Two of these carry the door of an electrical box, one at each lift-off hinge. Sizes are in plan, from the hinge axis.
- The lug stands in the gutter round the door opening. The gutter's lip has its face 12.0 mm toward the opening, and its floor lies 9 mm behind the axis. The bend between them has a 1.52 mm inside radius.
- It holds a 5 mm pin upright. The pin's collar, 1 mm thick, rests on the lug and carries the door's own lug, 3.42 mm thick.
- The door's edge is 1.52 mm thick. Shut, its inner face is 5.0 mm outward of the axis and it ends 5 mm behind it. It swings 95° round behind the axis and must pass freely.
- The door's foam gasket reaches back to 5.5 mm in front of the axis.
- Load: 370 N across the pin, from a hand still pulling when the door meets its stop, plus the door's weight of 60 N.
- Water jets reach the gutter. 4,000 a year.

A flat lug is enough, because the gutter offers two faces to weld to. I laser-cut it from 3.42 mm S355, weld it to lip and floor, and coat it with the body. Its corner is cut off by 1.52 mm to clear the gutter's bend.

The door's edge decides the outline. It passes 5.0 mm from the axis, so the eye has a radius of 4.5 mm and clears it by about 0.5. Behind the eye the lug is notched back to 6.2 mm from the axis. At 95° the door's edge reaches 5.5 mm into that notch. The front edge stops 5.3 mm ahead of the axis, just short of the gasket.

The hole is 5.1 mm, for a pin that is welded in. The door pulls on the pin 4.4 mm above the lug's middle, which makes 370 x 4.4 = 1,600 Nmm. On a neck 8.7 mm wide that gives about 95 MPa, well inside S355.

The model, in build123d:

```python
"""Body lug. Welded into the gutter; the door's edge swings round behind its eye."""

from build123d import *

T = 1.52
HEAVY = 3.42
W = 600
RIM_Y = 22
RIM = 22
HINGE_X = 291.5
HINGE_Y = 13
PIN_D = 5
EYE_R = 4.5

lip, rim = W / 2 - RIM + T - HINGE_X, RIM_Y - HINGE_Y
with BuildPart() as p:
    with BuildSketch() as s:
        Polygon((lip, -5.3), (0, -EYE_R), (0, 4), (-6.2, 4), (-6.2, rim), (lip + T, rim), (lip, rim - T), align=None)
        fillet(s.vertices().sort_by_distance((-6.2, 4))[0], 1)
        Circle(EYE_R)
        Circle(PIN_D / 2 + 0.05, mode=Mode.SUBTRACT)
    extrude(amount=HEAVY)

result = p.part
```
